We need the body that joins an underwater vehicle's bow to its dry middle tube and holds four fin drives. Measure from the plane of the fin shafts, aft positive.

- Tube: 152.4 mm outside, starts at +90. Its bore is 146 H8 for 35 mm, 0.8 wider a side over the first 11. Six M4 screws at +98.
- End bulkhead: 162 mm, from -55 to -22, with its own O-rings. End face 151 to 160.8 mm. Four M4 screws at -47.5.
- Nose shell: 172.4 mm inside, laps from -55 to -40. Four M4 screws at -47.5, between the bulkhead's.
- Fin cartridges: M22 x 1 at 45, 135, 225 and 315 degrees. Their 30 mm flanges seal on flats 86 mm from the axis.
- Servo carrier: reaches 77 mm from the axis, enters from the front, seats at +81, M4 on a 55.5 mm radius, two 4 mm dowels.

The outside is 180 mm. Sea water, tested at 0.75 MPa. 20 a year.

The test pushes the bulkhead in with 0.75 × π × 81² = 15.5 kN. I give it a step at -22, where the contact ring sees about 22 MPa, so its four screws only keep it from coming out.

The part is turned from heavy 6061-T6 tube, then milled for the ports. At the fin shafts the wall is 11 mm, which leaves depth for the M22 threads under their flat seats. Behind them no thread is needed, and it drops to 4 mm, where the hoop stress is 0.75 × 90/4 = 17 MPa.

The spigot is 33 mm long. Its O-rings stand out 0.7 mm, less than the mouth's 0.8 of relief, so they pass the screw holes uncut. A 6 mm ledge with a 100 mm opening holds the carrier and passes the leads.

Both sets of joint screws are unevenly spaced, so tube and bulkhead fit at one angle only. Two notches in the front lip let pins lever the bulkhead out.

The model, in CadQuery:

```python
"""Bow housing."""

import math
import cadquery as cq

HULL_R = 90
BOW_CLOCKS = (45, 135, 225, 315)
SQUARE = (0, 90, 180, 270)
CLEAR = {3: 3.4, 4: 4.5, 5: 5.5}
PITCH = {3: 0.5, 4: 0.7, 5: 0.8, 6: 1}
CORE = {3: 2.5, 4: 3.3, 5: 4.2, 6: 5}
HEAD = 2.24  # ISO 10642 head over its thread
SINK = 0.2  # countersunk heads lie this far under the face
HULL_GLAND = (4.8, 2.8)  # for 3.5 cord: width, depth
RELIEF = 0.8  # a hull bore is so much wider at its screw holes, and the O-rings pass them untouched
MOUTH = [(RELIEF + 0.3, 0), (RELIEF, 0.3), (RELIEF, 11), (0, 14)]  # over the bore's radius, depth
LAND = [(0, 11.3), (RELIEF, 10.5)]  # the spigot's step in that mouth
FACE_GLAND = (2, 1.15)
HULL_PLAY = 0.08
TUBE_SCREW_CLOCKS, PLUG_CLOCKS, COVER_CLOCKS = (25, 90, 150, 210, 270, 335), (0, 100, 180, 260), (35, 135, 225, 325)  # uneven, so each joint goes together one way only
DOWEL_TIGHT = 3.98
CARTRIDGE_SEAT = 86
CARTRIDGE_THREAD = 22
CARTRIDGE_RECESS = 30.6
CARRIER_SCREW_R = 55.5
CARRIER_DOWEL_CLOCKS = (75, -75)
BOW_GAPS = SQUARE
LIP_END, LIP_R, SKIN_START, HOUSING_END = -55, 86, -40, 90
PLUG_R, PLUG_END, BAND_R, BAND_END, ROOM_R, ROOM_START = 81, -22, 79, 15, 86, 22
LEDGE, LEDGE_T, LEDGE_R = 81, 6, 50
SEAL_R, SPIGOT_LENGTH, SPIGOT_BORE_R = 73, 33, 63
SPIGOT_END = HOUSING_END + SPIGOT_LENGTH
SPIGOT_GLANDS = (HOUSING_END + 16, HOUSING_END + 24)
TUBE_SCREW_AT, RADIAL_TAP = 8, 7
LIP_SCREW_AT = 7.5
PRY_CLOCKS = (60, 240)
PRY_NOTCH = (9.5, 9)
HOUSING_LIP = [(LIP_R - 0.5, LIP_END), (LIP_R, LIP_END + 0.5), (LIP_R, SKIN_START), (HULL_R - 0.3, SKIN_START), (HULL_R, SKIN_START + 0.3)]
HOUSING_SPIGOT = [(SEAL_R - 0.6, SPIGOT_END), (SEAL_R - HULL_PLAY, SPIGOT_END - 2), *[(SEAL_R - HULL_PLAY + r, HOUSING_END + z) for r, z in (*LAND, (RELIEF, 0))], (HULL_R - 0.3, HOUSING_END), (HULL_R, HOUSING_END - 0.3)]
HOUSING_BORE = [*[(PLUG_R + r, LIP_END + z) for r, z in MOUTH], (PLUG_R, PLUG_END), (BAND_R, PLUG_END)]
HOUSING_ROOM = [*HOUSING_BORE, (BAND_R, BAND_END), (ROOM_R, ROOM_START), (ROOM_R, LEDGE), (LEDGE_R, LEDGE)]
HOUSING_THROAT = [(SPIGOT_BORE_R + 0.5, SPIGOT_END), (SPIGOT_BORE_R, SPIGOT_END - 0.5), (SPIGOT_BORE_R, LEDGE + LEDGE_T), (LEDGE_R, LEDGE + LEDGE_T)]


def polar(clock, r):
    return r * math.sin(math.radians(clock)), r * math.cos(math.radians(clock))


def radial(clock, r=0, z=0):
    """A place on a round piece: its z points outwards, its y along the piece's axis."""
    out_x, out_y = polar(clock, 1)
    return cq.Workplane(cq.Plane((*polar(clock, r), z), (-out_y, out_x, 0), (out_x, out_y, 0)))


def turned(*points):
    """A turned piece from its outline (radius, z)."""
    return cq.Workplane("XZ").polyline(points).close().revolve(360, (0, 0, 0), (0, 1, 0))


def gland(r, z, size):
    """An O-ring's groove from z on, in a spigot for a bore of radius r."""
    width, depth = size
    return turned((r - depth, z), (r + 1, z), (r + 1, z + width), (r - depth, z + width))


def drill_depth(d, tap):
    return round(tap + 2 * PITCH[d], 1)


def tapped(d, tap):
    """A blind thread, with the core hole and the drill's point under it."""
    r, deep = CORE[d] / 2, drill_depth(d, tap)
    return turned((0, -deep - 0.36 * r), (r, -deep), (r, -tap), (d / 2, -tap), (d / 2, 1), (0, 1))


CARRIER_DOWELS = [polar(clock, CARRIER_SCREW_R) for clock in CARRIER_DOWEL_CLOCKS]
fins = BOW_CLOCKS
gaps = BOW_GAPS

body = turned(*HOUSING_LIP, *HOUSING_SPIGOT[::-1], *HOUSING_THROAT, *HOUSING_ROOM[::-1])
for z in SPIGOT_GLANDS:
    body = body.cut(gland(SEAL_R, z, HULL_GLAND))

for clock in fins:  # cartridge ports, M22 x 1
    seat = radial(clock, CARTRIDGE_SEAT)
    body = (
        body.cut(seat.circle(CARTRIDGE_RECESS / 2).extrude(6))
        .copyWorkplane(seat)
        .pushPoints([(0, 0)])
        .cboreHole(CARTRIDGE_THREAD, CARTRIDGE_THREAD + 2 * FACE_GLAND[0], FACE_GLAND[1], 10)
    )

thread = tapped(4, RADIAL_TAP).val()
for clock in TUBE_SCREW_CLOCKS:
    place = radial(clock, SEAL_R + RELIEF, HOUSING_END + TUBE_SCREW_AT)
    body = body.cut(thread.moved(cq.Location(place.plane)))

for clock in PLUG_CLOCKS:
    body = (
        body.copyWorkplane(radial(clock, LIP_R, LIP_END + LIP_SCREW_AT))
        .pushPoints([(0, 0)])
        .cskHole(CLEAR[4], HEAD * 4 + 2 * SINK, 90, 7)
    )

for clock in COVER_CLOCKS:
    body = (
        body.copyWorkplane(radial(clock, LIP_R + 1, LIP_END + LIP_SCREW_AT))
        .pushPoints([(0, 0)])
        .hole(4, 8)
    )

body = (
    body.copyWorkplane(cq.Workplane("XY", origin=(0, 0, LEDGE + LEDGE_T)))
    .pushPoints([polar(clock, CARRIER_SCREW_R) for clock in gaps])
    .hole(CLEAR[4], LEDGE_T)
    .pushPoints(CARRIER_DOWELS)
    .hole(DOWEL_TIGHT, LEDGE_T)
)

for clock in PRY_CLOCKS:
    body = body.cut(radial(clock, LIP_R, LIP_END).box(PRY_NOTCH[0], 2 * PRY_NOTCH[1], 2 * (LIP_R - PLUG_R)))

result = body
```
